- Job: keep the four arms of a quadcopter frame from swinging if their clamp screws work loose.
- It lies on a 2.5 mm floor plate. Datum: frame centre, on that floor; x across, y lengthways.
- Each arm root shows it two upright flat faces, chamfered 0.4 mm at the floor: one at x = ±4.05, from y = 10.7 to 20.3, and one at y = ±4.05, from x = 6.7 to 13.2 (mirrored in all four quarters).
- Two M3 × 6 screws come up through the floor at (0, ±11), heads underneath.
- A second plate lies 5 mm above the floor. A soft filler shares that height and needs about 2 mm of it.
- Load: 30 N sideways at a motor 107.5 mm out, with the arm turning about a screw 37.2 mm out. That is about 220 N on one x face.
- 2,000 a year, for outdoor use.

The faces to be met form a cross, so the part is a cross with limbs 8 mm wide: 0.05 mm of play at each face, less than a screw has in its hole. It reaches 12 mm along x and 17 mm along y from the centre.

At 2.5 mm thick it leaves 2.5 mm for the filler. Above the arm's chamfer the worst load then bears on about 5.3 × 2.1 mm, or 220/11 = 20 MPa on average, which phenolic laminate carries easily. The outline is routed in one set-up.

The screws need threads, and laminate holds a small thread badly. Two 4.2 mm holes take steel press nuts, with 1.9 mm of laminate on either side. The four inner corners keep a 2 mm radius, which the router can cut and which spares the laminate a sharp notch. There is a 5 mm hole in the middle.

The part in build123d (millimetres):

```python
"""Limit plate. The key in whose corners the four arm roots seat."""

import math
from build123d import *

LIMIT_T = 2.5


def flip_x(corners):
    return [(-x, y, *rest) for x, y, *rest in corners]


def flip_y(corners):
    return [(x, -y, *rest) for x, y, *rest in corners]


def whole(half):
    """The right half of an outline and its mirror image."""
    return half + flip_x([c for c in reversed(half) if c[0]])


NUT_HOLE = 4.2
KEY_HALF = 4
KEY_X = 12
KEY_Y = 17
KEY_R = 2
KEY_SCREWS = [(0, 11), (0, -11)]
CENTRE_HOLE = 5


def outline(corners, plane=Plane.XY, grow=0):
    """A face through corners (x, y) or (x, y, radius), grown all round if asked."""
    if sum(a[0] * b[1] - a[1] * b[0] for a, b in zip(corners, [*corners[1:], corners[0]])) < 0:
        corners = corners[::-1]
    points, bends = [Vector(*c[:2]) for c in corners], []
    for k, here in enumerate(points):
        radius = (*corners[k], 0)[2]
        back, on = (points[k - 1] - here).normalized(), (points[(k + 1) % len(points)] - here).normalized()
        half = math.acos(back.dot(on)) / 2
        run, rise = radius / math.tan(half), radius / math.sin(half) - radius
        bends.append((here + back * run, here + (back + on).normalized() * rise, here + on * run) if radius else (here,))
    with BuildSketch(plane) as face:
        with BuildLine():
            for before, bend in zip([bends[-1], *bends], bends):
                Line(before[-1], bend[0])
                if len(bend) == 3:
                    ThreePointArc(*bend)
        make_face()
        if grow:
            offset(amount=grow)
    return face.sketch


def cross(reach_x, reach_y, half=KEY_HALF):
    quarter = [(reach_x, half, 1), (half, half, KEY_R), (half, reach_y, 1)]
    return whole(flip_y(quarter[::-1]) + quarter)


with BuildPart() as key:
    extrude(outline(cross(KEY_X, KEY_Y)), LIMIT_T)
    with Locations(*KEY_SCREWS):
        Hole(NUT_HOLE / 2)
    Hole(CENTRE_HOLE / 2)

result = key.part
```
